If an underwater glider fails, it sheds ballast to float up. Please design that ballast: one piece for each side of the keel, at least 2.2 kg each in sea water.

It lies against a 14 mm keel web in a recess 284 mm long, 45 high and 15.5 deep, open above and below, and may stand out up to 20 mm beyond the keel. The hull passes 0.7 mm above the recess at the web, and curves away from there. Measured from the recess's centre, along its mid-height:

- 6 mm grooved pins at ±100 stand 8 mm out of the web; their ridges can reach 6.3 mm.
- Springs at ±55, 18 mm across and 42 long when free, press with 50 N each at 22 mm.
- An M8 release bolt at +14 reaches 25 mm out of the web, and takes a 16 mm washer and a lock nut from outside.

It must come away cleanly after months in sea water. We need twenty a year.

Coming free after months wet matters as much as the mass. Plain steel could rust onto its pins, so this is stainless 316, sawn from flat bar and finished on the mill. At 276 × 45 × 30 mm, less its holes, it has 0.348 L, which makes 2.8 kg in air and 2.4 kg in sea water. It has 4 mm free at each end of the recess and stands 14.5 mm out of the keel.

The pin holes are 6.5 mm and 11 deep, loose enough for the pins' ridges, so the pins locate the weight but don't grip it. Spring pockets 19 mm across and 22 deep hold the springs at their 50 N length. The bolt passes a 9 mm hole into a 22 mm counterbore, 17 deep, where washer and nut lie below the surface. The outer ends are rounded to 14 mm. Paint finishes it, but the pin holes are plugged first: a coat of 0.1 mm on their walls would take up all the 0.2 mm that the ridges leave, and the pins would grip.

The part in CadQuery (millimetres):

```python
"""Drop weight. y = 0 lies on the keel's web."""

import math
import cadquery as cq

CLEARANCE = {3: 3.4, 4: 4.5, 5: 5.5, 6: 6.6, 8: 9.0, 10: 11.0}
RAIL_RELIEF = 1
KEEL_DEEP = 46
WEIGHT_L = 276
WEIGHT_T = 30
WEIGHT_CORNER = 14
WEIGHT_H = KEEL_DEEP - RAIL_RELIEF
WEIGHT_DOWEL = 100
WEIGHT_SPRING_X = 55
SPRING_POCKET = 22
RELEASE_X = 14
RELEASE_SEAT = 17
SPRING_OD = 18
SPRING_SPOTS, DOWEL_SPOTS = ([(-x, 0, 0), (x, 0, 0)] for x in (WEIGHT_SPRING_X, WEIGHT_DOWEL))


def drill(d, depth):
    """What a blind drilled hole removes, toward port from y = 0."""
    r = d / 2
    point = r / math.tan(math.radians(59))
    return (
        cq.Workplane("XY")
        .polyline([(0, 0), (r, 0), (r, depth), (0, depth + point)])
        .close()
        .revolve(360, (0, 0), (0, 1))
    )


weight = (
    cq.Workplane("XY")
    .box(WEIGHT_L, WEIGHT_T, WEIGHT_H, centered=(True, False, True))
    .edges("|Z and >Y")
    .fillet(WEIGHT_CORNER)
    .copyWorkplane(cq.Workplane("ZX", origin=(RELEASE_X, WEIGHT_T, 0)))
    .cboreHole(CLEARANCE[8], 22, RELEASE_SEAT)
    .copyWorkplane(cq.Workplane("XZ"))
    .pushPoints([spot[:2] for spot in SPRING_SPOTS])
    .circle((SPRING_OD + 1) / 2)
    .cutBlind(-SPRING_POCKET)
)
for spot in DOWEL_SPOTS:
    weight = weight.cut(drill(6.5, 11).translate(spot))

result = weight
```
